Six planet gears hang on pins pressed into a carrier plate. The pins' lower ends are free and would bend; support them, and keep the pins' collars from dropping. Datum: the carrier's lower face, depths downwards.

- Pins: on an 81 mm radius; 20 mm ends from depth 43.5 to 50.5, under 38 mm collars.
- Planets: 60 mm over the teeth, depth 0.2 to 42.2.
- Carrier: six 10.5 mm holes at 91 mm radius, midway between the pins, for M10 screws from above.
- The finished stage is lowered over a sun gear of 57 mm tip radius and into a ring gear of 105.5 mm tip radius.
- A fixed wall lies at depth 52.

In the last stage each pin carries 15 kN sideways; count on half of it here. Hot oil. Two per gearbox, ten a year.

The pins need a support below the gears that is tied to the carrier above them, and the only way up is between the planets. So the part is a 7 mm ring with six posts.

The ring is 204 mm outside and 120 mm inside. It passes the sun's teeth by 3 mm and the ring gear's by 3.5 mm, and stays 1.5 mm above the wall. Its 20.02 mm holes take the pin ends, and its top face traps the collars. Half a pin's load gives 7.5 kN / (20 × 7) = 54 MPa of bearing pressure.

The posts keep 2 mm from the gear teeth. They widen outwards, which leaves good metal round an M10 thread, 20 mm deep, at 91 mm radius.

The screws alone don't hold the posts sideways. Each post passes 7.5 kN × 81 / 91 = 6.7 kN to the carrier, but even a class 12.9 M10, tightened to some 50 kN, grips oily steel (friction 0.1) with only 5 kN. The cage could then slip 0.25 mm in the 10.5 mm holes, while a free pin bends only about 0.04 mm, so the pins would lose their support. So each post has a hardened 8 mm dowel at 78 mm radius, in line with its screw and 1 mm clear of the screw's 16 mm head, 12 mm deep in the post and 12 mm in the carrier; it carries 7.8 kN at 155 MPa in shear. A 6 mm hole runs on below each dowel, to drive it out when the cage comes off. I ask the carrier's designer for six 8 mm holes to match, right through the plate. Ream the dowel holes through carrier and cage screwed together, fit the dowels, then bore the pin holes of both in one setting. The two then stay a pair.

I turn it in one piece from 42CrMo4 tube and mill out the spaces. A ring with separate posts would add six joints to the load path.

The part in CadQuery (millimetres):

```python
"""Planet cage. A ring under the planets, with a post between each two of them that is bolted and dowelled to the carrier.

z points up, and the carrier's lower face is at z = 55: a depth d below it lies at z = 55 - d.
"""

import cadquery as cq

MODULE = 3
SUN_TEETH = 36
PLANET_TEETH = 18
PLANETS = 6
ORBIT = MODULE * (SUN_TEETH + PLANET_TEETH) / 2
CAGE_FOOT = 4.5
CAGE_TOP = 11.5
CAGE_BOLT_R = 91
CAGE_DOWEL_R = 78

ring = (
    cq.Workplane("XY", origin=(0, 0, CAGE_FOOT))
    .circle(204 / 2)
    .circle(120 / 2)
    .polarArray(ORBIT, 0, 360, PLANETS)
    .circle(20.02 / 2)
    .extrude(CAGE_TOP - CAGE_FOOT)
)

planets = (
    cq.Workplane("XY", origin=(0, 0, CAGE_TOP))
    .polarArray(ORBIT, 0, 360, PLANETS)
    .circle(MODULE * (PLANET_TEETH + 2) / 2 + 2)
    .extrude(55 - CAGE_TOP)
)
posts = (
    cq.Workplane("XY", origin=(0, 0, CAGE_TOP))
    .circle(101)
    .circle(72)
    .extrude(55 - CAGE_TOP)
    .cut(planets)
    .edges("|Z")
    .fillet(2)
)

cage = (
    ring.union(posts)
    .faces(">Z")
    .workplane(origin=(0, 0, 55))
    .polarArray(CAGE_BOLT_R, 180 / PLANETS, 360, PLANETS)
    .cboreHole(8.5, 10, 20)
    .faces(">Z")
    .workplane(origin=(0, 0, 55))
    .polarArray(CAGE_DOWEL_R, 180 / PLANETS, 360, PLANETS)
    .cboreHole(6, 8, 12)  # reamed together with the carrier, and open below to drive the dowels out
)

result = cage
```
